This is the smallest cup on a sheet gripper, 8 mm across the lip. It picks up paper and film as thin as 0.05 mm, 0.84 N at most, at 66.7 kPa below atmosphere.

The sheet may lie 4 degrees out of level, and the machine presses with only 1.5 N. Film must not shut the air hole.

The cup is pushed by hand over a steel stem. Down from its flat 8 mm shoulder:
- 0 to 1.8 mm: shank, 2.5 mm diameter
- 1.8 to 2.2 mm: head, 3.8 mm diameter
- 2.2 to 3.9 mm: nose, 30 degrees a side, ending at 1.8 mm diameter
- air hole: 1.2 mm

The lip may be up to 8 mm below the shoulder. Expect oil mist and 5 to 60 °C; sheets must still take ink. Yearly need: 100,000. Our moulds are turned, without side slides; see the press table for least walls.

The neck is 7.0 mm, which leaves 1.85 mm of rubber round the groove for the stem's head. Run straight down, it would leave only 0.5 mm of free skirt, so a 5.0 mm waist opens that to 1.5 mm.

The skirt alone follows about 3.2 degrees and the waist gives the rest. At 5.5 mm high, the cup puts its waist just below the stem's tip, where it can bend.

NBR takes oil and leaves no silicone on the sheet. Compression moulding fills it down to 0.8 mm here, which sets the skirt's wall; the lip thins to 0.3 mm at the edge.

Six studs hold film off the port. The port is 1.6 mm, so 0.36 mm of mould steel remains between the core pin's pilot hole and each stud pocket.

The skirt must fold through the waist opening to leave the mould. A trial pressing has to show that it does not tear.

The model, in CadQuery:

```python
"""Cup 8, built about its bore, with the lip on z = 0 and the neck upward. The stem's shoulder seats at z = 5.5."""

from math import radians, tan
import cadquery as cq

SKIRT_WALL = 0.85  # measured along the bore; it crowns the back slightly at the heel of the lip
LIP_WIDTH = 1.0  # from edge to heel
LIP_ANGLE = 5  # degrees from the lip's face to the work; flatter than the dish, to keep the crown low
LIP_BLEND = 2  # radius at the heel, on face and back
BORE_D = 2.2  # land, and top of the throat, which tapers to the port
LEDGE_DEPTH = 1.8  # from the seating face
GROOVE_D = 3.3  # the bore stretches by half as it leaves the core pin
GROOVE_LENGTH = 0.6  # to the start of the ramp
GROOVE_ROUND = 0.2  # leaves a flat ledge for the head
RAMP_ANGLE = 30  # degrees a side; beds the stem's nose
STUD_ROUND = 0.1
STUD_DRAFT = 8  # degrees, widening toward the floor
WAISTED_NECK_LENGTH = 3.8
SHOULDER_ROUND = 0.3
SHOULDER_ANGLE = 15  # degrees; the underside slopes, so that the mould's rib in the waist thickens toward its root
WAIST_FILLET = 0.2
STEP_DEPTH = 0.5  # the wider mouth ends in a sloping step that leads the stem into the land
STEP_ANGLE = 30


class SMALL_NECK:
    d = 7.0
    mouth_d = 2.6


class SMALL_FLOOR:
    rim_d = 4.4
    recess_d = 4.0
    port_d = 1.6
    depth = 0.3
    fillet = 0.2
    studs = 6
    stud_d = 0.5
    stud_circle = 2.9


class FINE_EDGE:
    height = 0.3
    round = 0.1


class CUP_8:
    lip_d = 8
    height = 5.5
    dish = 0.35
    root = 1.1
    waist_d = 5.0
    lead_in = 0.2
    edge = FINE_EDGE
    neck = SMALL_NECK
    floor = SMALL_FLOOR


def skirt_outline(cup):
    """The skirt's corners in order: rim, heel of the lip on the face, sealing corner, back of the edge, heel on the back, root."""
    lip_r = cup.lip_d / 2
    heel_r, heel_z = lip_r - LIP_WIDTH, LIP_WIDTH * tan(radians(LIP_ANGLE))
    return [(cup.floor.rim_d / 2, cup.dish), (heel_r, heel_z), (lip_r, 0), (lip_r, cup.edge.height),
            (heel_r, heel_z + SKIRT_WALL), (cup.waist_d / 2, cup.root)]


def shoulder_z(cup):
    """Height of the shoulder above a waist."""
    return cup.height - WAISTED_NECK_LENGTH


def waist_top_z(cup):
    """Height at which the underside of the shoulder meets the waist."""
    return shoulder_z(cup) - (cup.neck.d - cup.waist_d) / 2 * tan(radians(SHOULDER_ANGLE))


def corner(point):
    """Selects the section's vertex at that point."""
    return cq.selectors.NearestToPointSelector((*point, 0))


def waisted_section(cup):
    """Half section of the body: skirt, waist, shoulder and neck."""
    neck_r, skirt = cup.neck.d / 2, skirt_outline(cup)
    _, face_heel, _, lip_back, back_heel, root = skirt
    waist_top, shoulder = (cup.waist_d / 2, waist_top_z(cup)), (neck_r, shoulder_z(cup))
    outline = (
        cq.Workplane("XY")
        .polyline([(0, cup.dish), *skirt, waist_top, shoulder, (neck_r, cup.height), (0, cup.height)])
        .close()
    )
    return (
        cq.Sketch()
        .face(outline.val())
        .vertices(corner(lip_back)).fillet(cup.edge.round).reset()
        .vertices(corner(face_heel) + corner(back_heel)).fillet(LIP_BLEND).reset()
        .vertices(corner(root) + corner(waist_top)).fillet(WAIST_FILLET).reset()
        .vertices(corner(shoulder)).fillet(SHOULDER_ROUND).reset()
    )


def bore_section(cup):
    """Half section of the air passage: floor recess, throat, ramp, retaining groove, land and mouth."""
    bore_r, groove_r, mouth_r, recess_r = BORE_D / 2, GROOVE_D / 2, cup.neck.mouth_d / 2, cup.floor.recess_d / 2
    floor_z, ledge_z = cup.dish + cup.floor.depth, cup.height - LEDGE_DEPTH
    ramp_z, step_z = ledge_z - GROOVE_LENGTH, cup.height - STEP_DEPTH
    recess_corner = (recess_r, floor_z)
    throat_top = (bore_r, ramp_z - (groove_r - bore_r) / tan(radians(RAMP_ANGLE)))
    ramp_top, ledge_corner = (groove_r, ramp_z), (groove_r, ledge_z)
    step = [(bore_r, step_z - (mouth_r - bore_r) * tan(radians(STEP_ANGLE))), (mouth_r, step_z)]
    mouth_top, mouth_edge = (mouth_r, cup.height - cup.lead_in), (mouth_r + cup.lead_in, cup.height)
    outline = (
        cq.Workplane("XY")
        .moveTo(*mouth_top)
        .radiusArc(mouth_edge, cup.lead_in)
        .polyline([(0, cup.height), (0, 0), (recess_r, 0), recess_corner, (cup.floor.port_d / 2, floor_z),
                   throat_top, ramp_top, ledge_corner, (bore_r, ledge_z), *step], includeCurrent=True)
        .close()
    )
    return (
        cq.Sketch()
        .face(outline.val())
        .vertices(corner(ramp_top) + corner(ledge_corner)).fillet(GROOVE_ROUND).reset()
        .vertices(corner(recess_corner)).fillet(cup.floor.fillet).reset()
    )


cup = CUP_8
floor = cup.floor

body = cq.Workplane("XZ").placeSketch(waisted_section(cup)).revolve(360, (0, 0, 0), (0, 1, 0))
bore = cq.Workplane("XZ").placeSketch(bore_section(cup)).revolve(360, (0, 0, 0), (0, 1, 0))

stud_r = floor.stud_d / 2
stud = cq.Workplane(
    obj=cq.Solid.makeCone(stud_r, stud_r + floor.depth * tan(radians(STUD_DRAFT)), floor.depth,
                          pnt=cq.Vector(0, 0, cup.dish))
).edges("<Z").fillet(STUD_ROUND)
studs = (
    cq.Workplane("XY")
    .polarArray(floor.stud_circle / 2, 0, 360, floor.studs)
    .eachpoint(lambda loc: stud.val().moved(loc))
)

result = body.cut(bore).union(studs)
```
